A hand-aimed coolant hose is a row of 18 equal links between a valve and a nozzle. Design the link; 1.8 million are needed a year, so its cost decides the hose's.

- Upstream it fits the valve's hollow ball, 21.5 mm in diameter.
- Downstream it fits the nozzle's socket, 21.25 mm inside with a 20.9 mm mouth. That socket's rim lies 4.2 mm behind its centre and is 21.5 mm across inside.
- Links also fit each other in the same way.
- Each joint tilts at least 20° in any direction and twists freely, without leaking.
- Friction alone holds the aim, against up to 1 N m at the valve.
- The 18 links add 350 to 400 mm of length.
- The bore is at least 12 mm.
- Pressure is 2 bar, with peaks of 6 bar, in oily coolant at 50 °C.
- Links come apart and go together with pliers.

Nothing but the link itself can press the joint together, since any added ring would be needed 1.8 million times a year. So it is a thin acetal shell, 1.6 mm thick, that works as a spring. Its 21.25 mm socket stays stretched over a 21.5 mm ball, and the hollow ball gives a little too. The 20.9 mm mouth stretches by 2.9% at most as the ball snaps in, helped by an 8° lead-in.

A 21° cone joins the socket to the next ball, 20.5 mm on. They meet in a waist of about 16 mm outside and 13 mm inside. At 22° of tilt the neighbour's rim just clears that waist. Eighteen links add 369 mm.

The ball runs 4.5 mm past its centre, so it still covers the socket's equator at full tilt. Its inside flares to keep the passage open.

It is injection moulded in a multi-cavity mould. The socket strips off its core over a 1.7% undercut, pushed on a flat rim.

The part in OpenSCAD (millimetres):

```openscad
// Segment. Socket about the origin, ball one pitch along +z.

$fn = 96;

DRAFT = 1;
WALL = 1.6;  // a segment is a shell of this one wall, which springs over the ball and stays stretched
BALL_D = 21.5;
BALL_NOSE = 4.5;  // from the centre to the open end
NOSE_R = 0.3;  // edge of the open end
GRIP = 0.25;  // a socket is this much smaller than its ball, and so seals and holds its aim
MOUTH_D = 20.9;  // lip that snaps over the ball
LEAD_ANGLE = 8;  // lead-in of the lip
PITCH = 20.5;
COLLAR_L = 4.2;  // the collar ends in a flat rim, on which the stripper plate bears
RIM_R = 0.3;
CONE = 21;  // the cone runs from the collar into the back of the ball
WAIST_R = 1;
SLOPE = tan(DRAFT);
SOCKET_D = BALL_D - GRIP;
COLLAR_D = SOCKET_D + 2 * WALL;
eps = 0.01;

// Diameter at z of the cone that runs on from a sphere of diameter d.
function cone_d(d, z) = (d - 2 * z * sin(CONE)) / cos(CONE);

// Rounds the outer corners of an outline.
module round_outer(r) {
    offset(r = r) offset(delta = -r) children();
}

// Rounds the inner corners of an outline.
module round_inner(r) {
    offset(r = -r) offset(delta = r) children();
}

// Outline of a sphere, from the socket's rim, and the cone that runs on from it.
module pear(d, length) {
    shoulder = [d / 2 * cos(CONE), d / 2 * sin(CONE)];
    top = cone_d(d, length) / 2;
    hull() {
        intersection() {
            circle(d = d);
            translate([-d, -COLLAR_L]) square(2 * d);
        }
        polygon([
            [-shoulder.x, shoulder.y], shoulder,
            [top, length], [-top, length]
        ]);
    }
}

// Outline of the lead-in at the mouth of a socket.
module lead_in() {
    lip = -sqrt(pow(SOCKET_D, 2) - pow(MOUTH_D, 2)) / 2;
    bottom = -COLLAR_L - eps;
    r = MOUTH_D / 2 + (lip - bottom) * tan(LEAD_ANGLE);
    polygon([[-r, bottom], [r, bottom], [MOUTH_D / 2, lip], [-MOUTH_D / 2, lip]]);
}

// Outline of a ball, up to its nose.
module ball(centre) {
    translate([0, centre])
        round_outer(NOSE_R)
            intersection() {
                circle(d = BALL_D);
                translate([-BALL_D, -BALL_D]) square([2 * BALL_D, BALL_D + BALL_NOSE]);
            }
}

// Outline of the inside of a ball; it flares, so that the passage stays open at full tilt.
module ball_room(centre) {
    r = BALL_D / 2 - WALL;
    flare = r + r * SLOPE;  // runs on past the open end
    translate([0, centre]) {
        circle(r);
        polygon([[-r, 0], [r, 0], [flare, r], [-flare, r]]);
    }
}

module section() {
    difference() {
        // waist
        round_inner(WAIST_R) {
            round_outer(RIM_R) pear(COLLAR_D, PITCH);
            ball(PITCH);
        }
        // throat
        round_inner(WAIST_R + WALL) {
            pear(SOCKET_D, PITCH);
            ball_room(PITCH);
        }
        lead_in();
    }
}

module segment() {
    rotate_extrude()
        intersection() {
            section();
            translate([0, -PITCH]) square(3 * PITCH);
        }
}

segment();
```
